A pneumatic rotary actuator turns a rack of glass vessels. It needs a mount that joins it to four posts, in line with the driven shaft.

Everything is measured from that shaft's axis. The posts end in a plane, on a 39 mm circle at 45, 135, 225 and 315 degrees. They are 7 mm hexagons, tapped M4, 8 mm deep. The actuator's flat face, 63 x 130 mm with its long side along 90 degrees, lies on the other side of your piece and covers all four posts. It has a centring boss 25 mm across and 3 mm high, and two M5 through-screws 50 mm apart along its long side, with lock nuts on your side.

The torque is 1.5 N m in both directions, and the actuator weighs 0.65 kg. The place is dry and indoors. Quantity: 50 a year.

The actuator's face covers the four post screws, so their heads have to lie below the surface. That settles the thickness: an M4 countersink of 9.2 mm is 2.35 mm deep, and in a 4 mm plate it leaves 1.65 mm below. The 3 mm boss also stays inside the plate.

The load is small. 1.5 N m over four posts at 19.5 mm is 19 N each, so 5052 aluminium does, laser-cut flat. The post holes are then drilled and countersunk, and the plate is tumbled.

A 25.2 mm hole takes the boss and sets the actuator on the shaft's axis; the 5.5 mm holes for its M5 screws only clamp. The outline is 46 x 68 mm with 6 mm corners. It leaves 4.6 mm outside the countersinks and 6 mm outside the M5 holes, and stays well within the actuator's face.

The part in build123d (millimetres):

```python
"""Actuator plate."""

from build123d import *

CLEAR = {2.5: 2.9, 3: 3.4, 4: 4.5, 5: 5.5, 6: 6.6}
ALU = 2
PLATE = 4
HOUSING_PCD = 39
ACTUATOR_SCREWS = 50
ACTUATOR_PILOT = 25


def around(place, radius, count, start=45):
    return [place * Rot(0, 0, start + 360 * k / count) * Pos(radius, 0, 0) for k in range(count)]


def holes(d, places, depth=ALU + 0.5):
    with Locations(*places):
        Hole(d / 2, depth)


def pair(place, span):
    return [place * Pos(side * span / 2, 0, 0) for side in (-1, 1)]


POST_SINK = 9.2  # for ISO 10642 M4

with BuildPart() as plate:
    with BuildSketch():
        RectangleRounded(46, ACTUATOR_SCREWS + 18, 6)
    extrude(amount=PLATE)
    holes(ACTUATOR_PILOT + 0.2, [Location()], PLATE)
    holes(CLEAR[5], pair(Rot(0, 0, 90), ACTUATOR_SCREWS), PLATE)
    with Locations(*around(Pos(0, 0, PLATE), HOUSING_PCD / 2, 4)):
        CounterSinkHole(CLEAR[4] / 2, POST_SINK / 2, counter_sink_angle=90)

result = plate.part
```
